At the front of a delivery robot's frame, this part holds the tube in which the front axle rocks. It spans the flush front faces of a welded steel frame's two lower rails and the posts above them, all 25 mm wide with 2 mm walls and centred 125 mm either side of the middle; the rails lie 115 to 155 mm above the ground and end open here, and the posts rise from there. The tube, 34 mm in diameter and tilted 3°, passes through it on the centre line at a height of 141 mm. Two 16 mm stop posts stand on its front at the same height, 104 mm off centre, each tied to the tube by a level web 4 mm thick and 90 mm long. An upright web ties the tube to the frame above. In a kerb hit one stop post pushes back with 5.4 kN while the tube pulls forward with 3.2 kN. 25 a year.

All the neighbours are steel and welded, so this is a flat laser-cut plate of S235, 4 mm thick, coated with the frame.

The thickness looks thin for the tube's pull. Across the 225 mm between the posts, 3.2 kN in the middle makes 180 N m, and the plate alone would see over 1,000 MPa beside its hole. But the level webs turn plate, tube and stop posts into one beam about 90 mm deep. The plate is only its flange, with some 2 kN in its own plane.

The stop posts land right beside the frame's posts, so their push hardly bends the plate. It is 283 mm wide, 4 mm past each rail, for a fillet weld along the rails' outer faces. A width of 266 mm is too narrow: the rails end open and their walls are 2 mm thick, so such a plate misses each outer wall by 2.5 mm, which leaves a slot into the rail and no seat for the weld. The plate is 95 mm high and reaches 45 mm up the posts.

The hole is 34.6 mm: a 34 mm tube leaning 3° through 4 mm of plate needs 34.3.

CAD program (CadQuery, mm):

```python
"""Bulkhead. X forward, Y to the left, Z up, from the ground under the rear axle; the plate's back lies on the frame's front faces, at x = 740."""

import math
import cadquery as cq

WHEELBASE = 915
TYRE_R = 150
TUBE_H = 40
TUBE_W = 25
RAIL_Y = 125
LOWER_Z = 135
FRAME_POST_XS = (250, 720)
CASTER = 3
PIVOT_TUBE_D = 34

PLATE_X = FRAME_POST_XS[1] + TUBE_H / 2
PLATE_HALF = RAIL_Y + TUBE_W / 2 + 4  # past the rails' outer faces, as a step for the fillet weld


def pivot_z(x):
    return TYRE_R + (x - WHEELBASE) * math.tan(math.radians(CASTER))


plate = (
    cq.Workplane("XY", origin=(PLATE_X, 0, LOWER_Z - 30))
    .box(4, 2 * PLATE_HALF, 30 + 65, centered=(False, True, False))
    .edges("|X")
    .fillet(8)
    .faces(">X")
    .workplane(origin=(PLATE_X + 4, 0, pivot_z(PLATE_X + 2)))
    .hole(PIVOT_TUBE_D + 0.6)
)

result = plate
```
